- Covers a nose trimmer's cutting tip in a washbag. It is pulled off and pushed on by hand, and must not come off when something levers at its side.
- Datum: the top rim of the handle's tube, on the axis; heights upward in mm.
- Tube rim: radius 10.7 to 11.5. The cap stops there and should not stand out beyond it.
- Head: radius 9.7 at the datum, a bead of radius 10.0 at 1.5, then 9.55 at 2.1 and 8.65 at 8. Above a step it narrows from 7.9 to 6.67 at 17 and 6.4 at 19, where it ends.
- Steel tip: 7.5 across, up to 28. Nothing may touch it.
- Glossy black; damp; 300,000 a year.

A cap that snaps on and off for years should be polypropylene, which also lets the nibs strip off the mould's core without slides.

The shell is 32 mm high with a 0.7 mm wall. It ends 3.1 mm above the steel tip on the inside. At the mouth its radius is 10.85, so it lands on the inner 0.15 mm of the tube's rim and stays within it.

Three nibs, each 12 degrees long, reach in to radius 9.8 and snap behind the bead by 0.2 mm. With only three, the thin mouth can bend out of round instead of stretching. Both flanks slope, so it pulls off again.

Such shallow nibs could be levered out one at a time. An inner skirt prevents that: its bore of 13.5 mm reaches 2 mm down over the head's top with about 0.1 mm of room a side, so a push at the side meets the head before the cap can tilt far.

The part in CadQuery (millimetres):

```python
"""Cap."""

import math

import cadquery as cq

WALL = 1.2
PLAY = 0.1
BEAD_R = 10
CONE_Z = 2.1
CAP_H = 32
CAP_DOME = 1.6
CAP_TOP_R, CAP_MOUTH_R = 10.55, 10.85
CAP_WALL, CAP_CATCH, NIBS, NIB_ARC, NIB_Z = 0.7, 0.2, 3, 12, 0.6
SKIRT_R, SKIRT_Z = 6.75, 17  # an inner skirt fits round the head's top, so that the cap can't be levered off


def sector(arc, *corners):
    """A section swept through arc degrees, centred on the front."""
    swept = cq.Workplane("XZ").polyline(corners).close().revolve(arc, (0, 0), (0, 1))
    return swept.rotate((0, 0, 0), (0, 0, 1), -90 - arc / 2)


def dome_middle(top, radius, z):
    """The point halfway along an arc that leaves the axis level at top and ends at (radius, z)."""
    half = math.atan2(top - z, radius)
    dome_r = radius / math.sin(2 * half)
    return dome_r * math.sin(half), top - dome_r * (1 - math.cos(half))


bore, eave = CAP_MOUTH_R - CAP_WALL, CAP_H - CAP_DOME
nib = sector(NIB_ARC, (bore + PLAY, 0), (bore + PLAY, CONE_Z), (BEAD_R - CAP_CATCH, NIB_Z + PLAY), (BEAD_R - CAP_CATCH, NIB_Z))
skirt = (
    sector(360, (SKIRT_R, SKIRT_Z), (SKIRT_R + CAP_WALL, SKIRT_Z), (SKIRT_R + CAP_WALL + 0.13, eave + 0.4), (SKIRT_R - 0.13, eave + 0.4))
    .faces("<Z")
    .edges(cq.selectors.RadiusNthSelector(0))
    .fillet(0.2)
)
cap = (
    cq.Workplane("XZ")
    .moveTo(0, CAP_H)
    .threePointArc(dome_middle(CAP_H, CAP_TOP_R, eave), (CAP_TOP_R, eave))
    .lineTo(CAP_MOUTH_R, 0)
    .lineTo(bore, 0)
    .lineTo(CAP_TOP_R - CAP_WALL, eave - CAP_WALL)
    .threePointArc(dome_middle(CAP_H - 0.9, CAP_TOP_R - CAP_WALL, eave - CAP_WALL), (0, CAP_H - 0.9))
    .close()
    .revolve(360, (0, 0), (0, 1))
    .edges(cq.selectors.BoxSelector((-1, -1, eave - WALL), (1, 1, eave + PLAY)))
    .fillet(0.5)
    .union(skirt)
)
for i in range(NIBS):  # the mouth bends out of round as the nibs pass the head's bead
    cap = cap.union(nib.rotate((0, 0, 0), (0, 0, 1), i * 360 / NIBS))

result = cap
```
